Two posts hold the tail of a small aircraft's roof plate 22 mm above its floor plate; that makes 2,000 a year. Measure from the floor plate's top face. An M2 x 6 screw enters each end through a 2.2 mm hole in a 2 mm plate and may be tightened to 400 N. Two antenna fittings are pushed down over both posts before the roof goes on, and grip the outside by spring force between 0 and 21.5 mm. Their sleeves are 6.2 mm outside and need at least 1.3 mm of wall; their bores will be finished to suit your diameter. The posts live outdoors, and every gram counts.

The sleeves allow up to 3.6 mm of diameter and the M2 thread wants as much wall as it can get, so the post is 3.5 mm round, with 0.75 mm outside the thread. A round post also lets the fittings grip evenly, which a hexagon would not.

The end face is the weakest place. Between its 0.2 mm chamfer and the plate's 2.2 mm hole it bears on 3.75 mm², and 400 N gives 107 MPa, little for aluminium 7075-T6. Steel would weigh nearly three times as much for no gain.

It is turned from bar, drilled and tapped from each end. The screws reach 4 mm in. Thread runs to 5.5 mm and the drill to 7 mm, so the screw cannot bottom before it clamps, and 8 mm in the middle stays solid. The chamfers also lead the sleeves on.

CAD program (FreeCAD, mm):

```python
"""Standoff."""

import FreeCAD as App
import Part
from FreeCAD import Vector

BAY_H = 22
M2 = 2
M2_CORE = 1.6
STANDOFF_D, STANDOFF_THREAD = 3.5, 5.5

standoff = Part.makeCylinder(STANDOFF_D / 2, BAY_H)
standoff = standoff.makeChamfer(0.2, [e for e in standoff.Edges if isinstance(e.Curve, Part.Circle)])
for z, direction in ((BAY_H, Vector(0, 0, -1)), (0, Vector(0, 0, 1))):
    base = Vector(0, 0, z)
    standoff = standoff.cut(Part.makeCylinder(M2 / 2, STANDOFF_THREAD, base, direction))
    standoff = standoff.cut(Part.makeCylinder(M2_CORE / 2, STANDOFF_THREAD + 1.5, base, direction))

result = standoff
Part.show(result)
```
